This part carries the rubber switch edge round the stern of a driverless forklift. Measure x from the truck's centreline and y aft from the load axle.

It lies on the floor plate, which reaches x = ±496 and y = 1,296, with 72 mm corners. M6 threads there are at (±478, 1,068), (±478, 1,090), (±335, 1,255) and (±120, 1,275). The rubber follows a line at x = ±515 and y = 1,315, with 92 mm corners, and must end at y = 1,052, where its leads go in. It sits in a C-rail that is riveted to this part.

The body wall rises inside: flat at y = 1,242 out to x = ±240, then slanting forward at 21° to x = ±440, then straight ahead. Its bends have outside radii of 25 mm at x = ±240 and 110 mm at x = ±440. At each stern corner, centred on (±428, 1,225) and turned 45°, a 0.7 kg scanner or a blank cover needs four M5 threads on 124 × 22 mm. The long side faces the corner. It must hold the rubber while that is pressed flat. Quantity: 300 a year.

Everything here lies in one plane, so a flat laser-cut plate does the job without a bend. I make it one U, so the rubber runs round both corners without a joint.

The outer edge follows the rubber's line and overhangs the floor plate by only 19 mm, so 6 mm of S235 is stiff enough when the edge is pressed. The inner edge follows the body at a distance of 9 mm, which lets the plate slide on from astern past a welded and painted wall. That leaves a band 66 mm wide along the sides.

Eight 6.6 mm holes take the M6 screws. The M5 threads are cut in the plate itself: 6 mm gives 7.5 turns, enough for a 0.7 kg scanner and no nuts to reach from below. Both corners have the same four threads, which suit the scanner and the blank cover alike. It is powder-coated and can be replaced after a knock.

Twelve holes along the outer edge take 4 mm blind rivets for the C-rail; without them, nothing would hold the rubber. They are cut at 4.3 mm, because some 0.08 mm of powder all round narrows them to about 4.1 mm. They lie 9 mm in, near the middle of the 19 mm overhang, so the rivets clear the floor plate. Along the edge they are at most 143 mm apart, and one sits in the middle of each corner.

The part in CadQuery (millimetres):

```python
"""Bumper plate.

The origin is on the ground under the load axle. Here y points forward, so places aft of the axle have a minus; the plate's underside is at z = 80.
"""

import math
import cadquery as cq

SIDES = (-1, 1)
CLEAR = {3: 3.4, 4: 4.5, 5: 5.5, 6: 6.6, 8: 9, 10: 11, 12: 13.5, 16: 17.5, 20: 22}  # ISO 273
FLOOR_Z = 55
FLOOR_T = 25
SOLE_Z = FLOOR_Z + FLOOR_T
BODY_X = 440
STERN_Y = -1242
CREASE_X, FACET, CORNER_R, WALL_BEND_R = 240, 21, 110, 25
EDGE_X = 515
EDGE_Y = -1315
EDGE_R = 92
BUMPER_SPLIT = -1040
BUMPER_GAP = 12
BUMPER_T = 6
BUMPER_SCREWS = [(s * x, y) for s in SIDES for x, y in ((478, -1068), (478, -1090), (335, -1255), (120, -1275))]
RAIL_RIVETS = [(s * x, y) for s in SIDES for x, y in ((506, -1070), (506, -1170), (481.7, -1281.7), (345, -1306), (207, -1306), (69, -1306))]  # 9 in from the outer edge
RIVET_HOLE = 4.3  # about 4.1 after powder coating, for 4 mm blind rivets
SCANNER_AT = (428, -1225)
SCANNER_TURN = 45
SCANNER_FOOT = 62
SKIRT_GAP = 9


def tan(angle):
    return math.tan(math.radians(angle))


def both(half):
    """A whole outline from its right half."""
    return [*half, *((-u, v) for u, v in reversed(half))]


# The body's skirt, grown by the gap around it
skirt = (
    cq.Workplane("XY", origin=(0, 0, SOLE_Z))
    .polyline(both([(CREASE_X, STERN_Y), (BODY_X, STERN_Y + (BODY_X - CREASE_X) * tan(FACET)), (BODY_X, 0)]))
    .close()
    .offset2D(SKIRT_GAP, "intersection")
    .extrude(BUMPER_T)
)
skirt = (
    skirt.edges("|Z")
    .filter(lambda e: STERN_Y + 20 < e.Center().y < -100)
    .fillet(CORNER_R + SKIRT_GAP)
    .edges("|Z and <Y")
    .fillet(WALL_BEND_R + SKIRT_GAP)
)

plate = (
    cq.Workplane("XY", origin=(0, EDGE_Y, SOLE_Z))
    .box(2 * EDGE_X, BUMPER_SPLIT - BUMPER_GAP - EDGE_Y, BUMPER_T, centered=(True, False, False))
    .edges("|Z and <Y")
    .fillet(EDGE_R)
    .cut(skirt)
)
plate = (
    plate.faces(">Z")
    .workplane(origin=(0, 0, 0))
    .pushPoints(BUMPER_SCREWS)
    .hole(CLEAR[6])
    .pushPoints(RAIL_RIVETS)
    .hole(RIVET_HOLE)
)
for s in SIDES:
    plate = (
        plate.faces(">Z")
        .workplane(origin=(s * SCANNER_AT[0], SCANNER_AT[1], 0))
        .transformed(rotate=(0, 0, s * SCANNER_TURN))
        .rect(2 * SCANNER_FOOT, 22, forConstruction=True)
        .vertices()
        .hole(5)
    )

result = plate
```
